- Clamps a propeller on a motor that turns anticlockwise, seen from above, at up to 20,000 rpm.
- Stud: M5 x 0.8, right-hand, standing 5.5 mm above the propeller hub.
- Hub: 13 mm across, flat on top, with a 5.1 mm bore.
- The motor's torque peaks at 0.06 N m, and the propeller pulls upward with 4 N.
- Pilots start it by hand and tighten it with a 10 mm spanner.
- Clockwise motors have left-hand studs, so this nut must be recognisable at a glance.
- It is the topmost thing on the rotor and often lands in the dirt.
- 6,000 a year.

Drag holds the propeller back against an anticlockwise stud, and that tightens a right-hand nut. It therefore needs no locking insert.

I turn it from 10 mm hexagon bar in 6061-T6, which is light on a fast rotor. The flats stay full for 2.5 mm at the base, where the spanner grips. Above them the nut runs into a dome with a round tip of 3 mm radius, so no stud end is exposed and dirt stays out of the thread. The total height of 13.5 mm gives the fingers something to turn.

The thread is 6.7 mm deep and the drilling 8 mm. The stud enters 5.5 mm, so the nut clamps the hub before it bottoms. A polished finish marks the right-hand nut.

The model, in build123d:

```python
"""Silver nut. M5 right-hand, for the anticlockwise rotors."""

import math
from build123d import *

M5 = 5
M5_CORE = 4.2
NUT_AF, NUT_HEX, NUT_D, NUT_TIP, NUT_CHAMFER = 10, 2.5, 9.6, 3, 0.4
NUT_THREAD, NUT_DRILL = 6.7, 8
SILVER_NUT_H = 13.5


def sin(angle):
    return math.sin(math.radians(angle))


def cos(angle):
    return math.cos(math.radians(angle))


def tapped_hole(major, core, thread, drilled):
    """A blind tapped hole that runs from z = 0 to +z, with its countersunk mouth and the drill's point."""
    with BuildPart(mode=Mode.PRIVATE) as hole:
        with BuildSketch(Plane.XZ):
            Polygon((0, 0), (major / 2 + 0.15, 0), (major / 2, 0.15), (major / 2, thread), (core / 2, thread), (core / 2, drilled),
                    (0, drilled + core / 2 * cos(59) / sin(59)), align=None)
        revolve(axis=Axis.Z)
    return hole.part


def nut_dome(height):
    """The radius of the dome's flank, and the point (r, z) where the flank runs into the round tip."""
    rise = height - NUT_TIP - NUT_HEX
    flank = (rise ** 2 + (NUT_D / 2) ** 2 - NUT_TIP ** 2) / (NUT_D - 2 * NUT_TIP)
    share = NUT_TIP / (flank - NUT_TIP)
    return flank, ((flank - NUT_D / 2) * share, height - NUT_TIP + rise * share)


height = SILVER_NUT_H

flank, blend = nut_dome(height)
corner = NUT_AF / 2 / cos(30)
with BuildPart() as nut:
    with BuildSketch(Plane.XZ):
        with BuildLine():
            Polyline((0, height), (0, 0), (corner - NUT_CHAMFER, 0), (corner + 1, NUT_CHAMFER + 1), (corner + 1, NUT_HEX), (NUT_D / 2, NUT_HEX))
            RadiusArc((NUT_D / 2, NUT_HEX), blend, -flank)
            RadiusArc(blend, (0, height), -NUT_TIP)
        make_face()
    revolve(axis=Axis.Z)
    with BuildSketch():
        RegularPolygon(NUT_AF / 2, 6, major_radius=False)
    extrude(amount=height, mode=Mode.INTERSECT)
    add(tapped_hole(M5, M5_CORE, NUT_THREAD, NUT_DRILL), mode=Mode.SUBTRACT)

result = nut.part
```
